A robot vacuum's fan blows into a shallow plastic duct that leads to a grille in its flank. The duct is open on top and you close it, airtight and for good.

In plan, from the robot's centre in mm, the duct's outside runs through (50, -36), (74, -36), (82, 14), (104, 34), (112, 41), (161, 41), (153, 66), (118, 66), (110, 58.5), (88, 58.5), (60, 28) and (50, -14), with corners of 3 radius. Its ABS walls are 1.6 thick and their flat rim is at z 68. Beyond x 146 the end wall is open for the air, from y 43 to 64, and must stay so.

The housing above is at z 72; a rib on it will be set to your top face. Pressure is 3 kPa at most, with the grille blocked. Yearly number: 100,000.

A flat plate, moulded in the same ABS as the duct so that the two can be welded along the rim. It follows the duct's outline exactly, corners included.

The plate is 1.6 mm thick. Its widest free span is about 26 mm, where 3 kPa gives 0.25 N mm per mm of width and less than 1 MPa. So it needs no ribs, and it stays 2.4 mm below the housing.

A lip 1.2 mm deep and 1.2 mm thick runs underneath, 0.1 mm inside the duct's walls. It locates the odd shape without a fixture and keeps weld flash out of the air. The lip stops at x 145, so it doesn't hang in the outlet.

If the plate lay flat on the flat rim, an ultrasonic weld would melt unevenly and might leak. So its underside has a pointed ridge, 0.3 mm high and 0.6 mm wide, along the middle of the rim and left out across the open end. The ridge melts first, and spread over the 1.6 mm rim it makes a film of less than 0.06 mm, so the plate's height hardly changes.

The part in build123d (millimetres):

```python
"""Exhaust duct lid."""

import math
from build123d import *

DRAFT = 0.6
THIN = 1.6  # the plate, and the duct's walls
DUCT_TOP = 68
EXHAUST = [(50, -36), (74, -36), (82, 14), (104, 34), (112, 41), (161, 41), (153, 66), (118, 66), (110, 58.5), (88, 58.5), (60, 28), (50, -14)]


def face_of(edges):
    face = Face(Wire(edges))
    return face if face.normal_at().Z > 0 else -face


def poly(points, r=0):
    face = face_of(Wire.make_polygon(points).edges())
    return face.fillet_2d(r, face.vertices()) if r else face


def rect(x0, x1, y0, y1, r=0):
    return poly([(x0, y0), (x1, y0), (x1, y1), (x0, y1)], r)


def grown(face, by):
    return face_of(face.outer_wire().offset_2d(by, kind=Kind.INTERSECTION).edges())


def prism(face, a, b, along="Z", draft=DRAFT):
    """A sketch drawn at a and extruded to b, narrowing by the draft. Sketches lie in x y (along Z), y z (X) or x z (Y)."""
    plane, a, b = {"Z": (Plane.XY, a, b), "X": (Plane.YZ, a, b), "Y": (Plane.XZ, -a, -b)}[along]
    solid = Solid.extrude(face.faces()[0], (0, 0, b - a))
    if draft:
        walls = [f for f in solid.faces() if abs(f.normal_at().Z) < 0.5]
        solid = solid.draft(walls, Plane.XY, math.copysign(1, b - a) * draft)
    return plane.offset(a).location * solid


def block(face, a, b, along="Z"):
    return prism(face, a, b, along, 0)


def flat(items):
    return [s for item in items for s in (flat(item) if isinstance(item, (list, tuple)) else item.solids())]


def join(*solids):
    add(flat(solids))


outline = poly(EXHAUST, 3)
with BuildPart() as lid:
    join(block(outline, DUCT_TOP, DUCT_TOP + THIN))
    join(block(grown(outline, -THIN - 0.1) - grown(outline, -2.9) - rect(145, 170, 30, 70), DUCT_TOP - 1.2, DUCT_TOP))
    # a ridge for the ultrasonic weld, along the middle of the rim; its tip is 0.04 wide
    ridge = prism(grown(outline, 0.3 - THIN / 2), DUCT_TOP, DUCT_TOP - 0.3, draft=43) - prism(grown(outline, -0.3 - THIN / 2), DUCT_TOP, DUCT_TOP - 0.3, draft=-43)
    join(ridge - block(rect(146, 170, 43, 64), DUCT_TOP - 1, DUCT_TOP + 1))  # none across the open end

result = lid.part
```
